A plug-in power supply is drawn from its bay by a plastic grip. This part carries the grip, and forms the floor and side walls of the supply's nose.

Coordinates in mm: x from the centreline, y back from the front face, z up from the underside.
- Pull on the grip: 150 N forward.
- Grip: back edge at y = −19.5, with finger room needed behind it; three 3 mm screws from below at x = −28, −7 and 14, y = −25.5.
- Case floor, 1 thick, begins at y = 39.5; M3 screws come up through it at x = ±31.5, y = 46.
- Front cover: two pegs 8 wide at x = ±20, y = 0 to 1; M3 screw from above at x = 31.8, y = 7, under a roof whose underside is at z = 39.1; M3 screw through the left wall at y = 14, z = 34.6.
- Sprung latch arm, z = 13 to 23: stop its outer face at x = 42.3, y = 6, against 5 N.
- Circuit-board standoff: 4.2 press hole at x = −32, y = 20.5.
- Width 82.6, plus 3 free each side.
- 100,000 a year.

The pull should run through flat sheet into the case floor, so handle floor and nose walls are one stamping in 1.0 mm galvanised steel, painted except where it earths to its neighbours.

Two tongues 9 mm wide step up 1 mm and lap onto the case floor, each with an extruded M3 collar. The grip's screws centre 7 mm left of the middle, so the left tongue takes 150 × 38.5 / 63 = 92 N. Bending at the step plus tension is 92 / 1.5 + 92 / 9 = 71 MPa, about half the yield of mild sheet.

A 47 × 14.5 mm window behind the grip lets the fingers through. Side rims 5.5 mm high and a 3.2 mm front lip stiffen the sheet round it.

The right wall bulges 2.0 mm outward from y = 6 back. Its inner face, at x = 42.3, is the latch arm's stop. A tab bent in from the top of that wall takes the roof screw. The peg slots have 0.3 mm of play at each end.

The model, in CadQuery:

```python
"""Handle tray."""

import math
import cadquery as cq

W = 82.6
H = 40.1
T, R = 1.0, 1.0                             # sheet, inside radius of its bends
NOSE, HANDLE = 39.5, 35.6                   # painted part behind the face, tray before it
OUT, IN, MID, LID = W / 2, W / 2 - T, W / 2 - T / 2, H - T
BEND, RELIEF, PLAY = R + T, 1.0, 0.3
SHELL_SCREW = (31.8, 7)
TAB_W, TAB_END = 10, 4
JOG_ANGLE = 30
SIDE_Z = 34.6
SHELL_SIDE_YS = (14, 49)
LAP_SCREWS, LAP_W, LAP_END = [(-31.5, 46), (31.5, 46)], 9, 51
FACE_PEG_XS, PEG_W = (-20, 20), 8
M3 = 3
COLLAR_H = 1.1
STANDOFF_D = 4.2
HEAD_D, HEAD_H = 5.5, 0.7                   # undercut countersunk head
SEAT_D = HEAD_D - 2 * HEAD_H
RIM_H, LIP_H, LIP_HALF = 5.5, 3.2, 36.5
GRIP_X, WINDOW_W, WINDOW_Y0, WINDOW_Y1 = -7, 47, -19.5, -5
POST_PITCH = 21
POST_XS = (GRIP_X - POST_PITCH, GRIP_X + POST_PITCH)
GRIP_SCREWS = [(x, -25.5) for x in (*POST_XS, GRIP_X)]
LEAF_T = 1.0
GUARD_Y, GUARD_OUT, GUARD_Z0, GUARD_Z1 = 6, T + LEAF_T, 6.6, 24.7
MOUNTS = [(-32, 20.5), (33, 57), (-33, 64), (-1.5, 132), (-32, 180.5), (32.5, 181.5), (-1, 235.5), (6, 281.5), (33.5, 281.5)]


def block(x0, x1, y0, y1, z0, z1):
    return cq.Workplane(origin=(x0, y0, z0)).box(x1 - x0, y1 - y0, z1 - z0, centered=False)


def rod(at, way, d, length):
    return cq.Workplane(cq.Plane(at, None, way)).circle(d / 2).extrude(length)


def folded(plane, path, length):
    """Sheet that is folded along a middle line."""
    points = [cq.Vector(*p) for p in path]
    normals = [cq.Vector(0, 0, 1).cross(b - a).normalized() for a, b in zip(points, points[1:])]
    pairs = list(zip([normals[0], *normals], [*normals, normals[-1]]))
    left, right = (
        [(p + (a + b) * (side * T / 2 / (1 + a.dot(b)))).toTuple() for p, (a, b) in zip(points, pairs)]
        for side in (1, -1)
    )
    section = cq.Sketch().polygon([*left, *reversed(right), left[0]])
    for one, other, (a, b) in list(zip(left, right, pairs))[1:-1]:
        for corner, radius in zip((one, other), (R, R + T) if a.cross(b).z > 0 else (R + T, R)):
            section = section.reset().vertices(cq.NearestToPointSelector(corner)).fillet(radius)
    return plane.placeSketch(section.reset()).extrude(length)


def across(y):
    """Sketch in x and z, extruded toward the front."""
    return cq.Workplane("XZ", origin=(0, y, 0))


def along(x):
    """Sketch in y and z, extruded toward the right."""
    return cq.Workplane("YZ", origin=(x, 0, 0))


def collar(body, at, way):
    """An extruded M3 hole: from the face at `at` through the sheet."""
    return body.union(rod(at, way, M3 + T, T + COLLAR_H)).cut(rod(at, way, M3, T + COLLAR_H))


def countersink(body, at, way, hole=SEAT_D, depth=HEAD_H):
    cone = cq.Solid.makeCone(hole / 2 + depth, hole / 2, depth, cq.Vector(*at), cq.Vector(*way))
    return body.cut(cq.Workplane(obj=cone)).cut(rod(at, way, hole, T))


def screw_tab(body, x, y, end):
    """A tab of the right wall that lies under the lid."""
    foot = LID - BEND - RELIEF
    body = body.cut(block(IN, OUT, y - TAB_W / 2 - RELIEF, y + TAB_W / 2 + RELIEF, foot, H))
    body = body.union(folded(across(y + TAB_W / 2), [(MID, foot), (MID, LID - T / 2), (x - end, LID - T / 2)], TAB_W))
    return collar(body, (x, y, LID), (0, 0, -1))


JOG_RUN = T / math.tan(math.radians(JOG_ANGLE))

guard, lip, jog = MID + GUARD_OUT, -HANDLE + T / 2, NOSE - 2.3

tray = folded(across(NOSE), [(-MID, RIM_H), (-MID, T / 2), (MID, T / 2), (MID, RIM_H)], NOSE + HANDLE)
tray = tray.edges("|X and >Z and <Y").fillet(2)
tray = tray.union(block(-OUT, -IN, 0, NOSE, RIM_H, H))

# The right wall bulges over the latch arm and stops it outward
tray = tray.union(folded(across(NOSE), [(MID, BEND), (MID, GUARD_Z0), (guard, GUARD_Z0 + GUARD_OUT), (guard, GUARD_Z1),
                                        (MID, GUARD_Z1 + GUARD_OUT), (MID, H)], NOSE - GUARD_Y))
tray = tray.union(block(IN, OUT, 0, GUARD_Y, GUARD_Z1 + GUARD_OUT + 1.5, H))
tray = screw_tab(tray, *SHELL_SCREW, TAB_END - 1)
tray = tray.cut(block(IN, OUT, 0, SHELL_SCREW[1] - TAB_W / 2, LID - BEND - RELIEF, H))

# Front lip
tray = tray.cut(block(-LIP_HALF - RELIEF, LIP_HALF + RELIEF, -HANDLE, -HANDLE + BEND + 0.5, 0, T))
tray = tray.union(folded(along(-LIP_HALF), [(lip + 3, T / 2), (lip, T / 2), (lip, LIP_H)], 2 * LIP_HALF))

window = block(GRIP_X - WINDOW_W / 2, GRIP_X + WINDOW_W / 2, WINDOW_Y0, WINDOW_Y1, 0, T)
tray = tray.cut(window.edges("|Z").fillet(3))

for x, y in LAP_SCREWS:  # tongues that lap onto the base's floor
    tray = tray.cut(block(x - LAP_W / 2 - RELIEF, x + LAP_W / 2 + RELIEF, jog - 1, NOSE, 0, T))
    tray = tray.union(folded(along(x - LAP_W / 2), [(jog - 2, T / 2), (jog, T / 2), (jog + JOG_RUN, 1.5 * T),
                                                    (LAP_END, 1.5 * T)], LAP_W))
    tray = collar(tray, (x, y, T), (0, 0, 1))

for x in FACE_PEG_XS:
    tray = tray.cut(block(x - PEG_W / 2 - PLAY, x + PEG_W / 2 + PLAY, -PLAY, T + PLAY, 0, T))

for x, y in GRIP_SCREWS:
    tray = countersink(tray, (x, y, 0), (0, 0, 1))
tray = countersink(tray, (-OUT, SHELL_SIDE_YS[0], SIDE_Z), (1, 0, 0))
tray = tray.cut(rod((*MOUNTS[0], 0), (0, 0, 1), STANDOFF_D, T))

result = tray
```
